Design the shaft that carries a gear wheel and two cranks through the frame of a small walking robot. Positions run along its axis from the frame's mid-plane, left positive. A bush of 2.0 mm bore reaches from -0.8 to 4.2 mm. The gear, 1.3 mm wide with a 1.6 mm square hole, sits from -2.15 to -0.85 mm; the cranks, 2 mm thick with 1.2 mm square holes, sit from 4.3 to 6.3 mm on both sides and must line up with each other. Shaft and gear go in together from the right. Between -3.85 and -2.55 mm, another gear's teeth come within 1.29 mm of the axis. It turns at 750 rpm; a stall brings 8.5 mN m, and 4.2 N on a crank pin 8 mm out. Thirty a year.

Everything slides on from the ends, so the shaft steps down outward. It is turned from free-cutting steel, 12.6 mm long. The 1.97 mm journal leaves 0.03 mm in the bush. The right neck is 1.5 mm, so the gear's 1.6 mm square passes over it, and the neighbouring teeth clear it by 0.5 mm.

Three squares are milled, each 0.02 mm over its hole for a light press. Because they are cut on round stock their corners stay round, which spares the corners of the broached holes. Each square ends at a shoulder that sets its gear or crank. The left one is milled with the right one held in a square socket, which lines up the cranks.

The weakest place is the right neck beside the gear: 4.2 N x 5.85 mm = 25 N mm, or 74 MPa. The ends taper over 0.25 mm to start the cranks.

The model, in CadQuery:

```python
"""Crankshaft. The three squares keep round corners, which spares the corners of the broached holes."""

import cadquery as cq

END_PLAY = 0.05
LIGHT_PRESS = 0.02  # on squares and thin walls
REAMED_GAP = 0.03  # shafts in reamed holes
GEAR_W = 1.3
SHAFT_D = 2
BUSH_X = (-0.8, 4.2)
GEAR_X = BUSH_X[0] - END_PLAY - GEAR_W  # outer face of the crank gears
CRANK_X = 4.3
CRANK_T = 2
SQUARE, WHEEL_SQUARE = 1.2, 1.6
JOURNAL_D, NECK_D, LEAD_IN = SHAFT_D - REAMED_GAP, 1.5, 0.25  # the neighbouring gear's teeth pass the neck by 0.5
SHAFT_END = CRANK_X + CRANK_T
WHEEL_SEAT_X = GEAR_X + GEAR_W
SHAFT_PROFILE = [(NECK_D - 2 * LEAD_IN, -SHAFT_END), (NECK_D, LEAD_IN - SHAFT_END), (NECK_D, GEAR_X), (JOURNAL_D, GEAR_X + LEAD_IN),
                 (JOURNAL_D, CRANK_X), (NECK_D, CRANK_X), (NECK_D, SHAFT_END - LEAD_IN), (NECK_D - 2 * LEAD_IN, SHAFT_END)]


def turned(profile):
    points = [(0, profile[0][1]), *[(d / 2, z) for d, z in profile], (0, profile[-1][1])]
    return cq.Workplane("XZ").polyline(points).close().revolve(360, (0, 0), (0, 1))


shaft = turned(SHAFT_PROFILE)
for square, start, end in ((SQUARE, -SHAFT_END, -CRANK_X), (WHEEL_SQUARE, GEAR_X, WHEEL_SEAT_X), (SQUARE, CRANK_X, SHAFT_END)):
    shaft = shaft.cut(
        cq.Workplane("XY", origin=(0, 0, start))
        .circle(SHAFT_D)
        .rect(square + LIGHT_PRESS, square + LIGHT_PRESS)
        .extrude(end - start)
    )

result = shaft
```
